A micrometer beside a small hand-set slide has to push the slide's table, and this part carries that push across. The table's side is a flat face from z 12 to 25 mm, with two M3 threads 6.5 mm deep at z 21.3, 3 mm either side of the part's middle. The spindle is 5 mm across; its axis runs parallel to the face, 10.5 mm out and at z 17, and it meets a hardened pin, 3 mm across and 12 mm long, that this part holds. The push reaches 44 N, and the contact point must stay put to a few micrometres. Below z 12 the slide's fixed base needs the room. Dry laboratory use, 300 a year.

With 44 N acting 10.5 mm from the face, the joint sees 460 N mm. A block 13 mm wide tips about its edge, 9.5 mm from the farther screw, so that screw needs less than 50 N against tipping, even if it works alone. Slipping asks for more, as the push runs along the face, 4.3 mm below the screws, and only friction holds it. Each screw's share is 22 N along the push and 32 N across it, 38 N together, so with a friction coefficient of 0.15 each must clamp with 260 N. An M3 tightened to 1 N m gives about 1600 N. Aluminium 6061 is ample, and the hard pin takes the contact.

The block is milled, tumbled and clear anodised. It stands 18 mm out from the table and spans z 12 to 24.5. The pin's hole runs right through and is 0.02 mm under 3 mm for a press fit. The pin stands 0.5 mm proud, so the spindle touches only steel.

The two screws pass over the pin with 1.1 mm of metal between the holes. Beyond 15 mm from the face the upper part is cut away to z 18.3. The heads of M3 x 20 screws sit in that step, within the block's outline, and the screws enter the table by 5 mm.

The model, in FreeCAD:

```python
"""Anvil block. Carries the hard pin that the spindle pushes.

The table's face is at x = -30, and the block stands out from it toward -x. Its middle is at y = 0.
"""

import FreeCAD as App
import Part
from FreeCAD import Vector

SIDE = 60
HALF = SIDE / 2
EDGE_BREAK = 0.3
CLEAR = {2: 2.4, 2.5: 2.9, 3: 3.4, 4: 4.5}
PRESS = 0.02  # holes that hold a bought pin are reamed this much under
SKIRT_Z = 12
PIN_D = 3
MIC_X, MIC_Z = -40.5, 17  # micrometer axis
ANVIL_W = 13
ANVIL_OUT = 18
ANVIL_GRIP = 15
ANVIL_TOP = 24.5
ANVIL_STEP_Z = 18.3
ANVIL_SCREW_Y, ANVIL_SCREW_Z = 3, 21.3
LEFT = Vector(-1, 0, 0)
FORWARD = Vector(0, -1, 0)
BACK = Vector(0, 1, 0)


def block(x0, x1, y0, y1, z0, z1):
    return Part.makeBox(x1 - x0, y1 - y0, z1 - z0, Vector(x0, y0, z0))


anvil = block(-HALF - ANVIL_OUT, -HALF, -ANVIL_W / 2, ANVIL_W / 2, SKIRT_Z, ANVIL_TOP)
anvil = anvil.cut(block(-HALF - ANVIL_OUT, -HALF - ANVIL_GRIP, -ANVIL_W, ANVIL_W, ANVIL_STEP_Z, ANVIL_TOP))

for s in (-1, 1):
    mouth = Vector(-HALF, s * ANVIL_SCREW_Y, ANVIL_SCREW_Z)
    anvil = anvil.cut(Part.makeCylinder(CLEAR[3] / 2, ANVIL_GRIP, mouth, LEFT))

pin_r = (PIN_D - PRESS) / 2
anvil = anvil.cut(Part.makeCylinder(pin_r, ANVIL_W, Vector(MIC_X, -ANVIL_W / 2, MIC_Z), BACK))
for y, into in ((-ANVIL_W / 2, BACK), (ANVIL_W / 2, FORWARD)):
    anvil = anvil.cut(Part.makeCone(pin_r + EDGE_BREAK, pin_r, EDGE_BREAK, Vector(MIC_X, y, MIC_Z), into))

result = anvil.removeSplitter()
Part.show(result)
```
